Design the hopper of a tractor-mounted fertilizer spreader: at least 350 L level full, 523 kg heaped, filled by hand at no more than 1,000 mm above ground. It rests on a 25 mm wide steel ring whose top is 894 mm up. The ring's centreline measures 954 mm fore and aft by 1,324 mm across, with 155 mm corners, and its middle lies 18 mm ahead of the outlet axis. Four M10 bolts pass through it, 477 mm fore and aft and 335 mm to each side of that middle. Below, the hopper feeds a steel dish of 121 mm radius at 264 mm height, whose wall flares 20 degrees up to 290 mm and carries a 12 mm square sponge strip. An agitator driven by the PTO swings inside the neck, its fingers 104 mm from the axis and up to 323 mm high. Frame parts in front come as near as 415 mm ahead of the axis at 590 mm height and 440 mm at 640 mm. 800 a year; no laminating.

Fertilizer eats steel, and laminate is ruled out, so this is one skin of HDPE, 5.6 mm thick, formed hot on a tool, then trimmed and drilled. One pull direction asks for draft everywhere and large radii; the body's corners are 135 mm.

The rim lies flat on the ring, which puts the loading height at 900 mm. It then turns down outside the ring to 866 mm, which stiffens the edge and sheds rain.

Height is what limits the shape. To hold about 408 L under that rim, the side walls slope only 35 degrees, while front and rear stand at about 50. The last granules at the sides may need a push, with a stick through the grid and only with the PTO stopped.

Without a grid, a hand could get at the agitator, whose fingers are about 680 mm from the rim, within an arm's reach. So a stainless steel grid is to cover the whole mouth, held down by the four rim bolts. It is a piece of its own, asked of the frame's designer: square openings of at most 40 mm a side, stiff enough for a 50 kg bag set down on it, in a 4 mm thick edge frame that lies on the rim along the ring's centreline. ISO 13857 asks for 200 mm behind such openings, and the fingers stay 577 mm below the rim; larger openings would ask for 850 mm. The frame adds 4 mm to the loading height, and the M10 x 65 rim bolts still reach 2 mm past their lock nuts. The spreader must not run without the grid.

The neck follows the dish's 20 degree flare and ends at 278 mm. It leaves a gap of 8 mm measured level, or 7.5 mm square to the wall, so the 12 mm sponge is squeezed by about 37% and still seals if the neck sits a few millimetres off centre.

The part in FreeCAD (millimetres):

```python
"""Hopper."""

import FreeCAD as App
import Part
from FreeCAD import Vector
from math import cos, radians, tan

M10_HOLE = 11
HOOP_X = 477
HOOP_Y = 662
HOOP_BEND = 155
HOPPER_X = -18  # the top's middle lies ahead of the outlet
RIM_BOLTS = [(HOPPER_X + x, y) for x in (-HOOP_X, HOOP_X) for y in (-335, 335)]  # they also hold down the grid over the mouth
HOPPER_T, HOPPER_R, RIM_Z, RIM_R, LIP_Z, LIP_OUT, LIP_DRAFT, NECK_R = 5.6, 135, 900, 19, 866, 34, 20, 20
HOPPER_CORE = [(0, 386, 6, 6), (HOPPER_X, 722, 296, 481), (HOPPER_X, 1100, 355, 540)]  # x, z, half length and half width, inside the corner radius
DECK_Z = 290
DISH_T = 2
DISH_Z = 262
DISH_R = 121
DISH_DRAFT = 20
NECK_Z = DECK_Z - 12
NECK_GAP = 8


def hopper_form(inset, below=0):
    """All that lies inside the hopper's outer skin (inset 0) or its inner skin (inset HOPPER_T)."""
    sections = [
        Part.makePolygon([
            Vector(x - half_length, -half_width, height),
            Vector(x + half_length, -half_width, height),
            Vector(x + half_length, half_width, height),
            Vector(x - half_length, half_width, height),
            Vector(x - half_length, -half_width, height),
        ])
        for x, height, half_length, half_width in HOPPER_CORE
    ]
    core = Part.makeLoft(sections, True, True)
    skin = core.makeOffsetShape(HOPPER_R - inset, 1e-4, inter=True).Shells[0]

    def neck(z):
        return DISH_R + (z - DISH_Z - DISH_T) * tan(radians(DISH_DRAFT)) - NECK_GAP - inset / cos(radians(DISH_DRAFT))

    outlet = Part.makeCone(neck(240), neck(420), 420 - 240, Vector(0, 0, 240))
    form = Part.Solid(skin).fuse(outlet)
    # the seam where the neck meets the hopper
    seam = [e for e in form.Edges if e.BoundBox.ZMin > NECK_Z and e.BoundBox.ZMax < 420]
    form = form.makeFillet(NECK_R + inset, seam)
    return form.cut(Part.makeBox(2000, 2000, 200, Vector(-1000, -1000, NECK_Z - below - 200)))


def rim_plan(grow, z):
    x, y = HOOP_X - HOOP_BEND, HOOP_Y - HOOP_BEND
    arcs = [
        Part.makeCircle(HOOP_BEND + grow, Vector(HOPPER_X + cx, cy, z), Vector(0, 0, 1), angle, angle + 90)
        for cx, cy, angle in ((x, y, 0), (-x, y, 90), (-x, -y, 180), (x, -y, 270))
    ]
    edges = []
    for arc, following in zip(arcs, arcs[1:] + arcs[:1]):
        edges += [arc, Part.makeLine(arc.Vertexes[-1].Point, following.Vertexes[0].Point)]
    return Part.Wire(edges)


def rim_form(inset, below=0):
    """The room under the rim's top (inset 0) or under its underside (inset HOPPER_T)."""
    grow = LIP_OUT + 1 - inset / cos(radians(LIP_DRAFT)) + below * tan(radians(LIP_DRAFT))
    bottom, top = LIP_Z - below, RIM_Z - inset
    form = Part.makeLoft(
        [rim_plan(grow, bottom), rim_plan(grow - (top - bottom) * tan(radians(LIP_DRAFT)), top)],
        True,
        True,
    )
    return form.makeFillet(RIM_R - inset, [e for e in form.Edges if e.BoundBox.ZMin > top - 0.1])


# the hopper's walls end halfway through the rim's sheet
above_rim = Part.makeBox(2000, 2000, 400, Vector(-1000, -1000, RIM_Z - HOPPER_T / 2))

part = (
    rim_form(0)
    .cut(rim_form(HOPPER_T, 1))
    .fuse(hopper_form(0).cut(above_rim))
    .cut(hopper_form(HOPPER_T, 1))
)

for z, radius in ((RIM_Z, RIM_R), (RIM_Z - HOPPER_T, RIM_R - HOPPER_T)):
    shelf = next(f for f in part.Faces if isinstance(f.Surface, Part.Plane) and abs(f.CenterOfMass.z - z) < 0.1)
    mouth = min(shelf.Wires, key=lambda w: w.Length)
    part = part.makeFillet(radius, mouth.Edges)

envelope = Part.Face(rim_plan(LIP_OUT, NECK_Z)).extrude(Vector(0, 0, RIM_Z - NECK_Z))
bolt_holes = [
    Part.makeCylinder(M10_HOLE / 2, 2 * HOPPER_T, Vector(x, y, RIM_Z - 2 * HOPPER_T))
    for x, y in RIM_BOLTS
]

result = part.common(envelope).cut(bolt_holes)
Part.show(result)
```
